- Two of these hold a packing of carbon and fibre between them in a steel tube, one below and one above.
- Tube: 140 mm bore, unmachined, so up to 1 mm narrower in some lengths. The plate is pushed in from an end and then fixed for good.
- The lower plate may let no gas past its edge.
- The face lies against the packing. Behind it there is 15 mm of room.
- Carbon pellets are 4 mm and may not pass.
- Helium flows through at 1.3 l/s. The whole packing's loss of up to 20 kPa pushes with 310 N at most, besides the packing's own springiness.
- Quantity: 6,000 a year.

The plate needs a stiff edge that can be welded to a tube of uncertain bore. It is pressed from 1.5 mm DC01 with a 12 mm rim turned away from the packing. The face is 138 mm across and enters the narrowest tube. The rim flares to 140 mm and yields to the bore as it is pushed in, so no gap is left to weld.

There are 421 holes of 3.2 mm, smaller than the pellets, on a 5.5 mm staggered pitch. That leaves webs of 2.3 mm, more than the sheet's thickness, and opens 31% of the field. The holes stop about 5 mm short of the bend, so that drawing the rim doesn't stretch them.

How far the face sags under the packing's springiness is still to be tested.

The part in CadQuery (millimetres):

```python
"""Perforated plate."""

from math import hypot, radians, sin
import cadquery as cq

SHELL_D = 146
WALL = 3
BORE = SHELL_D - 2 * WALL
PLATE_D = BORE - 2  # at its face, which enters the narrowest stock tube
PLATE_RIM_D = BORE  # the flared rim yields to the tube's bore as it is pushed in, and leaves no gap to weld
PLATE_T = 1.5
PLATE_H = 12  # shallow, so that drawing the rim does not stretch the webs between the holes
PLATE_BEND_R = 3
PERF_D = 3.2
PERF_PITCH = 5.5
PERF_FIELD_D = 118


def perforations():
    """Centres of the plate's holes, in staggered rows."""
    across = round(PERF_FIELD_D / PERF_PITCH)
    steps = range(-across, across)
    grid = [((i + j % 2 / 2) * PERF_PITCH, j * PERF_PITCH * sin(radians(60))) for j in steps for i in steps]
    return [at for at in grid if hypot(*at) <= PERF_FIELD_D / 2]


def pan(inset, face_d=PLATE_D, height=PLATE_H):
    """The solid form of a disc with a flared rim, inset from its outer face."""
    flare = (PLATE_RIM_D - face_d) / 2 / height
    face_r = face_d / 2 - inset + flare * inset
    rim_r = PLATE_RIM_D / 2 - inset
    return (
        cq.Workplane("XZ")
        .polyline([(0, inset), (face_r, inset), (rim_r, height), (0, height)])
        .close()
        .revolve(360, (0, 0), (0, 1))
        .faces("<Z")
        .edges()
        .fillet(PLATE_BEND_R + PLATE_T - inset)
    )


outside, inside = pan(0), pan(PLATE_T)
holes = cq.Workplane("XY").pushPoints(perforations()).circle(PERF_D / 2).extrude(PLATE_T)
plate = outside.cut(inside).cut(holes)

result = plate
```
